- Holds 22 litres of pesticide mix in a spraying quadcopter. One person lifts it in and out full, 235 N; landing doubles that.
- Datum: ground under the rotors' centre; x sideways, y rearward, z up.
- Bay: |x| < 100, y −160 to 84. Outside it, stay above z = 320.
- Rests on four 16 mm pads, tops at z = 321, at x = ±110, y = −100 and 68.
- Guide bars on the bay's side walls: 20 (x) × 24 (y), at y = 48, up to z = 317. In each, a 6 mm pin at z = 228 springs 6 mm inward.
- Outlet valve: 21.8 mm stub at (0, 48), against a floor at z = 122.
- Filler ring: 105 mm, with an 85.6 mm spigot, seated at (0, 108, 546).
- Battery behind y = 104, up to z = 384, its grip to 405 at y = 140; it leaves rearward.
- Nose cover ahead: y = −218 at the middle, −182 at x = ±148.
- 2,000 a year.

The bay is too small for 22 litres, so a sump fills it and a wider belly spreads over the beams and back above the battery. Such a closed shape with a hollow handle suits rotation moulding in HDPE, which stands the chemicals. The wall is 3 mm and most outer edges are rounded to 10.

The mould parts in the handle's plane, so the side grooves and pin pockets draw sideways. Each groove clears its bar by 0.8 mm and flares by 9 mm at the foot, to find the bar. The 9 mm pocket is set so that the tank can rise only 0.5 mm before the pin holds it.

The sump's underside falls 12° to the outlet. At landing each pad takes about 118 N. The belly's slanted rear corners and its rear face stand far enough out for all four pads to bear in full, at 470 N / 804 mm² = 0.6 MPa. With the corners 10 mm further in and the rear face 6 mm further forward, the rear pads would lie partly under the rounded corners: each would have only 71 mm² of flat above it and press up to 1.7 MPa. The handle is 26 mm thick. The collar's flat top is formed by the mould, so the filler ring can be welded to it; an 86 mm hole is routed there for the spigot, and the outlet is drilled to 22.

CAD program (build123d, mm):

```python
"""Tank."""

import math
from functools import cache
from build123d import *

BAY_X = 100  # inner face of the side beams
GUIDE_T = 20
GUIDE_W = 24
GUIDE_Y = 48
TANK_WALL, TANK_EDGE, HANDLE_R = 3, 10, 13
TANK_SEAT, TANK_FLOOR = 321, 122
SEAT_IN, FLOOR_IN = TANK_SEAT + TANK_EDGE, TANK_FLOOR + TANK_EDGE
NECK_Y, NECK_D, NECK_TOP = 108, 105, 568
NECK_L = 22
COLLAR_TOP, COLLAR_EDGE = NECK_TOP - NECK_L, 4
COLLAR_HOLE = 86
TANK_PLAN = [(98, -192), (143, -170), (152, -60), (142, 70), (120, 162), (60, 196)]
TANK_DECK = [(90, 0, 466), (150, 0, 448), (90, 100, 468)]
TANK_BLOCKS = {
    "belly": ((0, 400), TANK_PLAN, SEAT_IN, 470, [TANK_DECK, [(98, -192, 383), (143, -170, 372), (150, -80, 448)], [(0, -192, 389), (1, -192, 389), (0, -100, 462)],
                                                  [(154, 34, 0), (114, 76, 0), (114, 76, 1)], [(0, 76, 0), (1, 76, 0), (0, 76, 1)]]),  # its flat covers the rear pads
    "back": ((50, 440), TANK_PLAN, 376, 470, [TANK_DECK, [(0, -20, 0), (1, -20, 0), (0, -20, 1)], [(0, 80, 402), (1, 80, 402), (0, 165, 438)]]),
    "hump": ((170, 480), TANK_PLAN, 456, 526, [[(136, 104, 456), (70, 96, 470), (118, 152, 504)], [(116, 160, 503), (58, 192, 524), (66, 140, 518)]]),
    "spine": ((0, 400), [(20, -206), (66, -203), (70, -40)], SEAT_IN + 3, 470, [[(66, -203, 411), (20, -206, 418), (66, -122, 470)]]),
    "step": ((0, 400), [(86, -196), (87, -60)], SEAT_IN + 6, 463, [[(86, -196, 392), (0, -196, 392), (86, -116, 466)]]),
    "foot": ((-125, 470), [(16, -186), (30, -80)], 425, 505,  # blends the handle into the slope and the deck
             [[(4, -182, 428), (1, -108, 522), (18, -116, 464)], [(0, -182, 428), (1, -182, 428), (0, -108, 522)], [(0, -124, 499), (1, -124, 499), (0, -104, 464)]]),
    "plinth": ((110, 480), [(30, 34), (66, 52), (72, 130), (40, 168)], 460, 517, [[(0, 34, 460), (1, 34, 460), (0, 52, 517)], [(30, 34, 460), (66, 52, 460), (23, 50, 517)], [(66, 52, 460), (72, 130, 460), (50, 66, 517)]]),
    "sump": ((0, 250), [(68, -148), (88, -128), (88, 72)], FLOOR_IN, 345, [[(0, -148, 168), (1, -148, 168), (0, 22, FLOOR_IN)]]),
}
TANK_VALLEYS = [(0, 325, 4), (325, 450, 0), (490, 523, 4), (523, 600, 4)]  # heights and outer radius: seat, body, handle and collar
HANDLE = [(-182, 428), (-108, 522), (32, 528), (52, 496)]  # (y, z) of its centre line
OUTLET_Y = 48
OUTLET_D = 22
GROOVE_PLAY, GROOVE_LIP = 0.8, (94.5, 6)  # round each guide; where its sides curve out, and their radius
GROOVE_ROWS = [(TANK_FLOOR - 1, 10, 0.4), (TANK_FLOOR + 5, 4, 0.4), (150, 0, 0), (TANK_SEAT - 1, 0, 1)]  # height, flare, and how many walls higher the inner face lies
CATCH_Z = 228
CATCH_D = 6
CATCH_TRAVEL = 6
POCKET_D, POCKET_PLAY = 9, 0.5  # for its pin
UP, DOWN = Vector(0, 0, 1), Vector(0, 0, -1)


def tan(angle):
    return math.tan(math.radians(angle))


def both_sides(half):
    """A closed outline from its +X half."""
    return [*half, *((-x, y) for x, y in half[::-1] if x)]


def inset(points, by):
    """A polygon with each side moved inward."""
    pts = [Vector(*p) for p in points]
    turn = math.copysign(1, sum(a.cross(b).Z for a, b in zip(pts, pts[1:] + pts[:1])))
    out = []
    for a, b, c in zip(pts[-1:] + pts, pts, pts[1:] + pts[:1]):
        m, n = (Vector(0, 0, turn).cross(d).normalized() for d in (b - a, c - b))
        out.append(tuple(b + (m + n) * (by / (1 + m.dot(n))))[:2])
    return out


def outline(points, radii=0):
    """A face with these corners, rounded by one radius or by one each."""
    pts = [Vector(*p) for p in points]
    radii = radii if isinstance(radii, (list, tuple)) else [radii] * len(pts)
    corners = []
    for a, b, c, r in zip(pts[-1:] + pts, pts, pts[1:] + pts[:1], radii):
        u, v = (a - b).normalized(), (c - b).normalized()
        half = math.acos(u.dot(v)) / 2
        corners.append((b + u * (r / math.tan(half)), b + (u + v).normalized() * (r / math.sin(half) - r), b + v * (r / math.tan(half))) if r else (b,))
    edges = []
    for here, ahead in zip(corners, corners[1:] + corners[:1]):
        edges += [Edge.make_three_point_arc(*here)] if len(here) > 1 else []
        edges.append(Edge.make_line(here[-1], ahead[0]))
    return Face(Wire(edges))


def rectangle(x0, x1, y0, y1):
    return [(x0, y0), (x1, y0), (x1, y1), (x0, y1)]


def prism(plane, points, start, end, draft=0, radius=0, true_at=None):
    """The outline drawn on the plane, from start to end along its normal and narrowing that way by the draft."""
    datum = start if true_at is None else true_at
    faces = [plane.offset(h) * outline(inset(points, (h - datum) * tan(draft)), radius and radius - (h - datum) * tan(draft)) for h in (start, end)]
    with BuildPart(mode=Mode.PRIVATE) as solid:
        loft(faces, ruled=True) if draft else extrude(faces[0], end - start, dir=plane.z_dir)
    return solid.part


def turned(profile, plane=Plane.XY, radii=0):
    """A profile of (radius, height) revolved about the plane's normal."""
    return Solid.revolve(plane * (Plane.XZ * outline(profile, radii)), 360, Axis(plane.origin, plane.z_dir))


def peg(at, way, d, length, draft=0):
    """A round bar or hole from a point, narrowing along its way by the draft."""
    plane = Plane(origin=at, z_dir=way)
    return Solid.make_cone(d / 2, d / 2 - length * tan(draft), length, plane) if draft else Solid.make_cylinder(d / 2, length, plane)


def cut(*tools):
    add(list(tools), mode=Mode.SUBTRACT)


def creases(solid, steeper_than=76, ridges=False):
    """The edges where two faces meet in a sharp valley, or in a sharp ridge."""
    sides, found = {}, []
    for face in solid.faces():
        for edge in face.edges():
            sides.setdefault(edge, []).append(face)
    for edge, faces in sides.items():
        a, b = faces[0].normal_at(edge @ 0.5), faces[-1].normal_at(edge @ 0.5)
        if a.get_angle(b) > steeper_than and solid.is_inside(edge @ 0.5 + (a - b) * 0.2) != ridges:
            found.append(edge)
    return found


def tank_groove(wall=0.0):
    """The +X guide's groove, flared at its mouth, and the pocket for the plunger's pin."""
    floor, half, (lip, radius) = BAY_X - GUIDE_T - GROOVE_PLAY, GUIDE_W / 2 + GROOVE_PLAY, GROOVE_LIP
    edge = [(floor, half), (lip, half + 0.3), (lip + 10, half + 15)]
    edge += [(x, -y) for x, y in edge[::-1]]
    radii = [2 + wall, radius - wall, 0]
    deep, r = CATCH_TRAVEL + 1, POCKET_D / 2 + wall
    with BuildPart(mode=Mode.PRIVATE) as groove:
        loft([Pos(0, GUIDE_Y, z + wall * rise) * outline(inset(edge, -wall - flare), radii + radii[::-1]) for z, flare, rise in GROOVE_ROWS], ruled=True)
        fillet([e for e in groove.edges().group_by(Axis.Z)[-1] if e.center().X < lip + 8], 1.5 + wall)
        add(turned([(0, -1), (r + 0.1, -1), (r - 0.1, deep), (0, deep)], Plane((floor - wall, GUIDE_Y, CATCH_Z + (POCKET_D - CATCH_D) / 2 - POCKET_PLAY), z_dir=(-1, 0, 0)), [0, 0, 1 + wall, 0]))
    return groove.part


@cache
def tank_body(wall=0.0):
    """The closed tank, or with a wall the room in it."""
    with BuildPart(mode=Mode.PRIVATE) as tank:
        for heart, plan, low, high, facets in TANK_BLOCKS.values():
            with BuildPart():
                add(prism(Plane.XY, both_sides(plan), low, high))
                for points in facets:
                    for side in (1, -1) if (Vector(points[1]) - points[0]).cross(Vector(points[2]) - points[0]).X else (1,):
                        a, b, c = (Vector(side * x, y, z) for x, y, z in points)
                        split(bisect_by=Plane(a, z_dir=(b - a).cross(c - a)), keep=Keep.TOP if (Vector(0, *heart) - a).dot((b - a).cross(c - a)) > 0 else Keep.BOTTOM)
                offset(amount=TANK_EDGE - wall, kind=Kind.ARC)
        with BuildLine(Plane.YZ) as grip:
            FilletPolyline(*HANDLE, radius=20)
        with BuildSketch(Plane(origin=grip.line @ 0, z_dir=grip.line % 0)) as section:
            Circle(HANDLE_R - wall)
        sweep(section.sketch, grip.line)
        add(turned(rectangle(0, NECK_D / 2 - wall, 500, COLLAR_TOP - wall), Plane((0, NECK_Y, 0)), [0, 0, COLLAR_EDGE - wall, 0]))
        for low, high, radius in TANK_VALLEYS:
            if radius + wall:
                fillet([e for e in creases(tank.part) if low < (e @ 0.5).Z < high], radius + wall)
        groove = tank_groove(wall)
        cut(groove, groove.mirror(Plane.YZ))
    return tank.part


with BuildPart() as tank:
    add(tank_body())
    cut(tank_body(TANK_WALL))
    cut(peg((0, NECK_Y, COLLAR_TOP + 1), DOWN, COLLAR_HOLE, 6), peg((0, OUTLET_Y, TANK_FLOOR - 1), UP, OUTLET_D, 6))

result = tank.part
```
